A warehouse truck needs a right rear corner post that closes the body below and carries that corner of the overhead guard. Measure from the truck's middle, rear face and floor. The body's side lies at 600 and its corner has an outside radius of 130. The rear cover meets the post at 470 from the middle, between heights 50 and 1,050; a rear header meets it there from 2,065 to 2,124, where the roof rests. On the side, a removable panel starts 294 from the rear and ends at height 1,247, and a side header starts at 293, between 2,040 and 2,124. The driver must see past the corner between about 1,350 and 1,950. Three cables of up to 7 mm rise behind a liner welded inside. The guard has to pass a drop test. Sixty are needed a year.

The post has to be wide where it joins the body and headers, and narrow at eye level. One sheet of S235, 4.76 thick, does both: it is laser-cut flat, then rolled to the 130 outside radius. That needs no tool and leaves no weld down the visible corner.

Up to 1,220 the rear edge stays at 470 from the middle, to meet the rear cover. It then swings 33° round the corner, which takes 130 × 0.576 = 75 mm of arc out of the driver's view, and returns by 2,065 so that the rear header gets a full joint. The front edge follows the side panel's seam at 293 up to 1,247, slopes back toward 212 near 2,025, and comes forward again for the side header. A 35 radius eases that last notch.

The curved skin and the welded liner form a closed section round the cables. Its strength under the guard is still to be proved by the drop test.

The model, in build123d:

```python
"""Broad post. x and y start at the axis of the rounded corner, 470 right of the truck's middle and 130 ahead of its rear face; z is the height over the floor."""

import math
from build123d import *

T5 = 4.76
T16 = 15.88
CORNER = 130
GROUND = 50
SEAM_Y = 293
PANEL_TOP = 1247
ROOF_Z = 2140
HEADER_Z = 2065
GUARD_Z = ROOF_Z - T16
BROAD_EDGE = [(GROUND, 0), (1220, 0), (1250, 14), (1295, 30), (1325, 32), (1995, 33), (2030, 26), (2055, 14), (HEADER_Z, 0), (GUARD_Z, 0)]  # height, degrees round the corner
SIDE_HEADER_Z = 2040


def outline(*corners):
    """A face through corners (u, v), or (u, v, radius)."""
    points, ends, edges = [Vector(*c[:2]) for c in corners], [], []
    for i, (p, corner) in enumerate(zip(points, corners)):
        a, b = (points[i - 1] - p).normalized(), (points[(i + 1) % len(points)] - p).normalized()
        r, half = corner[2] if len(corner) > 2 else 0, math.radians(a.get_angle(b) / 2)
        ends.append((p + a * (r / math.tan(half)), p + b * (r / math.tan(half))))
        if r:
            edges.append(Edge.make_three_point_arc(ends[-1][0], p + (a + b).normalized() * (r / math.sin(half) - r), ends[-1][1]))
    edges += [Edge.make_line(a[1], b[0]) for a, b in zip(ends, ends[1:] + ends[:1]) if (a[1] - b[0]).length > 1e-6]
    face = Face(Wire.combine(edges)[0])
    return face if face.normal_at().Z > 0 else -face


edge = BROAD_EDGE
side = [(212, 2025, 35)]
hand = 1

ray = lambda degrees: Vector(0, -200).rotate(Axis.Z, degrees)
with BuildPart() as shell:
    with BuildSketch(Plane.XY.offset(GROUND)):
        Circle(CORNER)
        Circle(CORNER - T5, mode=Mode.SUBTRACT)
        Polygon((0, 0), ray(-10), (200, -200), (200, 0), align=None, mode=Mode.INTERSECT)
    extrude(amount=GUARD_Z - GROUND)
    add(Solid.make_loft([Wire.make_polygon([Vector(0, 0, z) + p for p in (Vector(), ray(-20), ray(a))]) for z, a in edge], True), mode=Mode.SUBTRACT)
    with BuildSketch(Plane.YZ.offset(CORNER - T5)):
        add(outline((0, GROUND), *((y - CORNER, *rest) for y, *rest in [(SEAM_Y, GROUND), (SEAM_Y, PANEL_TOP), *side, (SEAM_Y, SIDE_HEADER_Z), (SEAM_Y, GUARD_Z)]), (0, GUARD_Z)))
    extrude(amount=T5)
    if hand < 0:
        mirror(about=Plane.YZ, mode=Mode.REPLACE)

result = shell.part
```
